- Stops the piston of a 16 mm air cylinder at each end of its stroke, quietly, with 0.15 J a blow and up to 10 bar behind it.
- Sits on the end cover's nose, 14.4 mm across. The nose has a 12 mm bore, 1.4 mm deep, with a groove 12.8 mm across and 0.8 mm wide at its bottom.
- Piston face: flat, 15 mm across; it comes to rest 1.5 mm in front of the nose.
- An 8 mm rod passes through at one end; at the other an M5 nut, 9.2 mm over its corners. The same piece should serve both.
- Air must get under the piston at once when it starts back.
- Must stay on the cover without glue, -5 to 60 °C.
- 6,000 a year.

The piece has to be springy, tough and snap in place, so I mould it in TPU of about 90 Shore A. At 6,000 a year a small mould pays, and the soft bead strips out of the cavity without a slide.

The pad is 14.2 across with a 10 bore, which passes both the rod and the nut. It is 1.5 thick and should give about 0.5 under the full blow, with a peak near 1,100 N; both are estimates to be tested. On the pad's 67 mm² of face that is 16 MPa.

A spigot 12 across and 1.4 long centres it in the nose. The bead at its tip is 12.6 across, so it squeezes by 0.3 on the radius through the bore and opens in the groove. Its leading side is sloped to help it in.

Four notches, 1.5 wide and 0.6 deep, cross the pad's face. Without them the resting piston would seal off the middle, and air would press only on its rim.

The model, in CadQuery:

```python
"""Cushion ring. z = 0 is the spigot's tip, at the bottom of the nose's bore; the nose's face is at z = 1.4, and the piston meets the pad's top."""

import cadquery as cq

BREAK = 0.2  # length of the bead at its full diameter, behind the slope
ROD_BUSH_D = 12
NUT_POCKET_D = 10
PAD_D, PAD_T, SPIGOT_L = 14.2, 1.5, 1.4
BEAD_D, BEAD_L = 12.6, 0.6
NOTCHES, NOTCH_W, NOTCH_DEPTH = 4, 1.5, 0.6
CUSHION_T = SPIGOT_L + PAD_T


def turned(*corners):
    """A solid about z, from the (diameter, z) corners of its half section."""
    return (
        cq.Workplane("XZ")
        .polyline([(d / 2, z) for d, z in corners])
        .close()
        .revolve(360, (0, 0, 0), (0, 1, 0))
    )


cushion = turned((NUT_POCKET_D, 0), (ROD_BUSH_D, 0), (BEAD_D, BEAD_L - BREAK), (BEAD_D, BEAD_L), (ROD_BUSH_D, BEAD_L),
                 (ROD_BUSH_D, SPIGOT_L), (PAD_D, SPIGOT_L), (PAD_D, CUSHION_T), (NUT_POCKET_D, CUSHION_T))

notches = (  # let air under the resting piston
    cq.Workplane("XY", origin=(0, 0, CUSHION_T))
    .polarArray(NUT_POCKET_D / 2, 0, 360, NOTCHES)
    .rect(PAD_D / 2, NOTCH_W)
    .extrude(-NOTCH_DEPTH)
)

result = cushion.cut(notches)
```
